- Bearing for the geared end of a hand-turned roll. It must also slide up and down with the roll, and leave the machine with it.
- Distances run outward from the roll's shoulder. Journal: 14.95 diameter, from 0 to a gear's face at 19.75.
- Side plate: from 0.75 to 15.75, with an upright slot 19.2 wide that ends in a level way out, 20 high.
- Above, at 8.25, a screw with a flat 5.5 mm tip bears down 9.5 above the journal's axis. At worst it takes 3,500 N.
- The bush must not turn with the journal, which runs at about 30 rpm in short jobs.
- Lubrication: a drop of oil by hand, through the open slot.
- Quantity: 2,000 a year.

One piece has to be a bearing, a slide and an anvil for a screw tip. Phosphor bronze does all three with a drop of oil, so I turn the bush from it and mill the flats.

It is 20 outside and 18 long, which spans the plate and leaves 1.75 of end play before the gear. Pressure on the journal is 3,500/(15 × 17) = 14 MPa.

Two flats, 19 apart, run in the slot and stop the bush from turning. A third on top lies 9.5 above the axis and is 6.2 wide, enough for the whole 5.5 tip, which presses on it with 147 MPa. It also brings the height down to 19.5, so the bush passes the 20 mm way out when that flat is uppermost.

A 2.5 mm oil hole enters at 45° between the top and one flank, where bush and slot form a trough beside the screw.

The model, in CadQuery:

```python
"""Top bush, about its middle: z along the journal toward the roll, y up, x away from the slot's way out."""

from math import cos, radians, sin
import cadquery as cq

EDGE = 0.5  # chamfer on turned ends
JOURNAL_D = 15
BUSH_D = 20
BUSH_FLATS = 19
TOP_BUSH_L = 18  # between the roll's shoulder and the gear
BUSH_OIL_HOLE_D, BUSH_OIL_ANGLE = 2.5, 45  # behind the screw, where bush and slot form a trough


def polar(radius, angle):
    return radius * cos(radians(angle)), radius * sin(radians(angle))


r, outside, end = JOURNAL_D / 2, BUSH_D / 2, TOP_BUSH_L / 2
bush = (
    cq.Workplane("XZ")
    .polyline([(r + EDGE, end), (r, end - EDGE), (r, EDGE - end), (r + EDGE, -end), (outside - EDGE, -end),
               (outside, EDGE - end), (outside, end - EDGE), (outside - EDGE, end)])
    .close()
    .revolve(360, (0, 0, 0), (0, 1, 0))
)

# Flats on both flanks and on top
flats = (
    cq.Workplane("XY", origin=(0, 0, -end))
    .polarArray(outside, 0, 180, 3)
    .rect(BUSH_D - BUSH_FLATS, BUSH_D / 2)
    .extrude(TOP_BUSH_L)
)
bush = bush.cut(flats)

# Oil hole
oil_hole = (
    cq.Workplane(cq.Plane(origin=(*polar(outside, BUSH_OIL_ANGLE), 0), normal=(*polar(1, BUSH_OIL_ANGLE), 0)))
    .circle(BUSH_OIL_HOLE_D / 2)
    .extrude(-outside)
)
result = bush.cut(oil_hole)
```
